A rolling display stand has a flat steel base plate, and its underside shows castor fittings that should be out of sight. This piece borders half of the plate's edge; a second one, turned half round, borders the rest.

Measured from the centre of the plate's underside:
- The plate is 410 × 400 mm, with 25 mm corner radii.
- The border runs from the middle of one 400 mm side, round a 410 mm side, to the middle of the other. Its outside is flush with the plate's edge.
- Castor fittings, 20 mm across and 11 mm deep, sit 169 mm to each side and 164 mm to front and back.
- Castor hoods swing out under the edge, 18 mm below the plate.
- It takes kicks and knocks from shoes, but no weight.
- It is used indoors, on floors that are mopped.
- 300 pieces a year.

The border only has to hide the fittings and survive a kick, so a strip of 10 × 3 mm mild steel flat bar does. It can be welded to the steel plate and painted with it.

At 10 mm high it hides all but the last millimetre of the fittings, and stays 8 mm above the swinging castor hoods.

The bar is bent twice, the easy way, across its 3 mm thickness. The outside of each bend follows the plate's 25 mm corner, which leaves 22 mm inside: seven times the thickness, gentle enough for a cold bend. Between the bends lie 360 mm of straight bar, and each leg runs on for 174.5 mm.

Both ends stop 0.5 mm short of the middle. The two pieces therefore meet with a gap of 1 mm, which takes up small errors in bending. Turned half round, the same form serves front and back.

CAD program (build123d, mm):

```python
"""Base skirt. Half of the rim under the base.

z points up; the origin is at half the bar's height, 5 mm below the centre of the plate's underside.
"""

import math
from build123d import *

BASE_W = 410
BASE_D = 400
BASE_R = 25
SKIRT_T = 3
SKIRT_H = 10


def polar(r, angle):
    return r * math.cos(math.radians(angle)), r * math.sin(math.radians(angle))


def walk(path, start):
    """Place and heading at each node of a path of lengths and (turn, radius)."""
    nodes = [start]
    for step in path:
        x, y, heading = nodes[-1]
        turn, radius = step if isinstance(step, tuple) else (0, 0)
        dx, dy = polar(2 * radius * math.sin(math.radians(abs(turn) / 2)) if turn else step, heading + turn / 2)
        nodes.append((x + dx, y + dy, heading + turn))
    return nodes


def beside(node, left, ahead=0):
    x, y, heading = node
    return x + polar(left, heading + 90)[0] + polar(ahead, heading)[0], y + polar(left, heading + 90)[1] + polar(ahead, heading)[1], heading


def strip(path, start, t, edges):
    """A strip t thick that follows a path in XY; edges: its width, or its two edges' z at each node."""
    edges = edges if isinstance(edges, list) else [(-edges / 2, edges / 2)] * (len(path) + 1)

    def section(node, low, high):
        (ax, ay, _), (bx, by, _) = beside(node, t / 2), beside(node, -t / 2)
        return Wire.make_polygon([(ax, ay, low), (bx, by, low), (bx, by, high), (ax, ay, high)])

    lengths = []
    for step, node, a, b in zip(path, walk(path, start), edges, edges[1:]):
        if not isinstance(step, tuple):
            lengths.append(Solid.make_loft([section(node, *a), section(walk([step], node)[1], *b)], ruled=True))
        elif a == b:
            centre = beside(node, math.copysign(step[1], step[0]))
            lengths.append(Solid.revolve(Face(section(node, *a)), abs(step[0]), Axis((*centre[:2], 0), (0, 0, step[0]))))
        else:
            nodes = walk([(step[0] / 8, step[1])] * 8, node)
            lengths.append(Solid.make_loft([section(n, *[p + (q - p) * k / 8 for p, q in zip(a, b)]) for k, n in enumerate(nodes)]))
    return lengths[0].fuse(*lengths[1:], tol=1e-4).clean()


def skirt_path():
    corner, side = (90, BASE_R - SKIRT_T / 2), BASE_D / 2 - BASE_R - 0.5
    return [side, corner, BASE_W - 2 * BASE_R, corner, side], ((BASE_W - SKIRT_T) / 2, 0.5, 90), SKIRT_T, SKIRT_H


with BuildPart() as skirt:
    add(strip(*skirt_path()))

result = skirt.part
```
